A thin ABS front cover on a bench instrument has to be held down to the steel floor with no screw visible from the front, so three of these blocks sit inside its front wall, 600 a year. A 2.9 mm tapping screw, 9.5 mm long, comes up through the 1.5 mm floor; the wall's inner face is 8 mm in front of the screw's axis at floor level and leans back by 1.5° as it rises. A hand that tugs at the cover may put 50 N on one block.

Glue to the wall and a screw from below keep the cover's outside clean. ABS on ABS bonds well with solvent cement, so the block takes the cover's own material.

The glued face is 20 mm wide and 30 mm high and follows the wall's 1.5° lean, so the joint has an even gap. At 50 N the joint sees 50 / 600 = 0.08 MPa in shear.

The foot is 16 mm deep, which puts the screw near its middle. Above 8 mm the back slopes in, to about 11 mm at the top. The pilot hole is 2.3 mm wide and 10 mm deep; the screw enters 8 mm.

The profile is constant across the width, so it is milled from plate lying on its side, and the hole follows in a jig. A mould for so small a block would take long to pay back at 600 a year.

The part in build123d (millimetres):

```python
"""Cover block, drawn where it stands in the instrument: the screw's axis is at x = 0, y = -370, the floor's top at z = 16.5, and the front lies toward -y."""

import math
from build123d import *

RIGHT = (1, 0, 0)
BACK = (0, 1, 0)
UP = (0, 0, 1)
CUT = Mode.SUBTRACT
STANDING = (Align.CENTER, Align.CENTER, Align.MIN)
SHEET = 1.5
FRONT_Y = -381
FLOOR_Z = 15
FLOOR_TOP = FLOOR_Z + SHEET
COVER_WALL = 3
COVER_DRAFT = 1.5  # upright faces lean in to leave the tool
COVER_LEAN = math.tan(math.radians(COVER_DRAFT))
BLOCK_SCREW_Y = FRONT_Y + 11
PILOT = 2.3  # for tapping screws 2.9


def facing(at, way, turn=0):
    """A place whose z points along way."""
    across = RIGHT if not way[0] else BACK
    return Location(Plane(at, x_dir=across, z_dir=way)) * Rot(0, 0, turn)


def rods(spots, way, d, length, mode=Mode.ADD):
    with Locations(*[facing(p, way) for p in spots]):
        Cylinder(d / 2, length, align=STANDING, mode=mode)


def holes(spots, way, d, depth):
    rods(spots, way, d, depth, CUT)


face = lambda z: FRONT_Y + COVER_WALL + (z - FLOOR_Z) * COVER_LEAN
with BuildPart() as part:
    with BuildSketch(Plane.YZ):
        Polygon((face(FLOOR_TOP), FLOOR_TOP), (FRONT_Y + 19, FLOOR_TOP), (FRONT_Y + 19, FLOOR_TOP + 8), (FRONT_Y + 15, FLOOR_TOP + 30), (face(FLOOR_TOP + 30), FLOOR_TOP + 30), align=None)
    extrude(amount=10, both=True)
    holes([(0, BLOCK_SCREW_Y, FLOOR_TOP)], UP, PILOT, 10)

result = part.part
```
